Motors and circuit boards inside a turning robot column, supplied with up to 96 W, need a cover over the column's left side and back that lets warm air out and can be wiped with ethanol. With x and y from the main axis and z from the bench, it stands over a turntable face at z 44 and under a light band at z 775 that reaches x −106.5 and a radius of 177.5 mm; three pillars tapped M4 end at x −82, y 109, z 261, 461 and 661; a second cover meets it behind at x 0; and it carries a 15 × 2 mm trim strip along its front, from x −42 to −27 with the face at y 75. Inside, a motor reaches x −85.7 up to z 97 and a cable chain reaches forward to y 82, outside, the arm's back passes at y 72, and 150 covers are made a year.

A shell 730 mm tall at 150 a year would not repay a steel injection tool, so I cast it in polyurethane in a soft tool and paint it. The tool opens sideways, along x, and every feature follows that direction.

- **Air:** 17 slots, 6 mm high and about 105 mm long, give 17 × 6 × 105 = 10,700 mm² of opening. They end at x −34, where the round back runs nearly along the pull. Grooves 1 mm deep carry their lines on.
- **Wall:** 3.5 mm. The inside follows the grooves, so the wall keeps its 3.5 mm behind their floors and narrows to 2.5 mm only at their edges, where it steps in by 1 mm.
- **Fixing:** three 14 mm bosses reach in to the pillars, with the screw heads sunk in them.
- **Side:** it bows from x −93 at the foot to −105 at the top and clears the motor by at least 3.8 mm.
- **Edges:** the foot stays 1 mm above the turntable, and a 1 mm recess in front seats the trim.

CAD program (CadQuery, mm):

```python
"""Slotted cover."""

import cadquery as cq

BASE_R = 178
FOOT_Z = 44
FRONT_Y = 76
BACK_R = 176
TOP_Z = 775
HEIGHT = 800
COVER_WALL = 3.5
CHANNEL, TRIM_W, COVER_Z = 27, 15, FOOT_Z + 1
SLOTTED_SIDE = [(-93, FOOT_Z), (-103, 400), (-105, TOP_Z)]
SLOT_ZS, SLOT_W, SLOT_Y = [81 + 40 * k for k in range(17)], 6, 111
COVER_HOLES, STANDOFF_L, COVER_SEAT = [(109, z) for z in (261, 461, 661)], 40, -96
STANDOFF_ENDS = [-98, -102, -103.5]  # within the bowed wall
SPINE_X = 42
SPINE_Y = 106


def block(x0, x1, y0, y1, z0, z1):
    center = ((x0 + x1) / 2, (y0 + y1) / 2, (z0 + z1) / 2)
    return cq.Workplane("XY", origin=center).box(abs(x1 - x0), abs(y1 - y0), abs(z1 - z0))


def posts(points, d, start, end):
    """Round posts along x; points are (y, z)."""
    return cq.Workplane("YZ", origin=(start, 0, 0)).pushPoints(points).circle(d / 2).extrude(end - start)


def column_half(inset):
    """What lies between the column's middle, its flat front, its round back and one bowed side."""
    bow = [(x + inset, z) for x, z in SLOTTED_SIDE]
    half = (
        cq.Workplane("XZ", origin=(0, FRONT_Y + inset, 0))
        .moveTo(*bow[0])
        .spline(bow[1:], includeCurrent=True)
        .lineTo(-0.3, TOP_Z)
        .lineTo(-0.3, FOOT_Z)
        .close()
        .extrude(-BACK_R)
        .intersect(cq.Workplane("XY").circle(BACK_R - inset).extrude(HEIGHT))
        .edges()
        .filter(lambda e: e.Length() > 700 and abs(e.Center().x) > 1)
        .fillet(5 - inset)
    )
    for z in SLOT_ZS:  # grooves carry the slots on round the back
        groove = (
            cq.Workplane("XY", origin=(0, 0, z - 2))
            .circle(BACK_R + 1)
            .circle(BACK_R - inset - 1)
            .extrude(4)
        )
        half = half.cut(groove)
    return half


cover = (
    column_half(0)
    .cut(column_half(COVER_WALL))
    .cut(block(-(CHANNEL + 4), 0, 0, SPINE_Y, 0, HEIGHT))
    .cut(block(-(CHANNEL + TRIM_W + 0.2), 0, 0, FRONT_Y + 1, 0, HEIGHT))  # the trim's seat
    .cut(block(-BASE_R, BASE_R, 0, BASE_R, 0, COVER_Z))
)

slots = (
    cq.Workplane("YZ", origin=(-34, 0, 0))
    .pushPoints([(SLOT_Y + 50, z) for z in SLOT_ZS])
    .slot2D(100, SLOT_W)
    .extrude(-100)
)
cover = cover.cut(slots)

for point, end in zip(COVER_HOLES, STANDOFF_ENDS):
    cover = cover.union(posts([point], 14, -SPINE_X - STANDOFF_L, end))
cover = cover.cut(posts(COVER_HOLES, 5.2, -SPINE_X, -BACK_R))
cover = cover.cut(posts(COVER_HOLES, 9, COVER_SEAT, -BACK_R))

result = cover
```
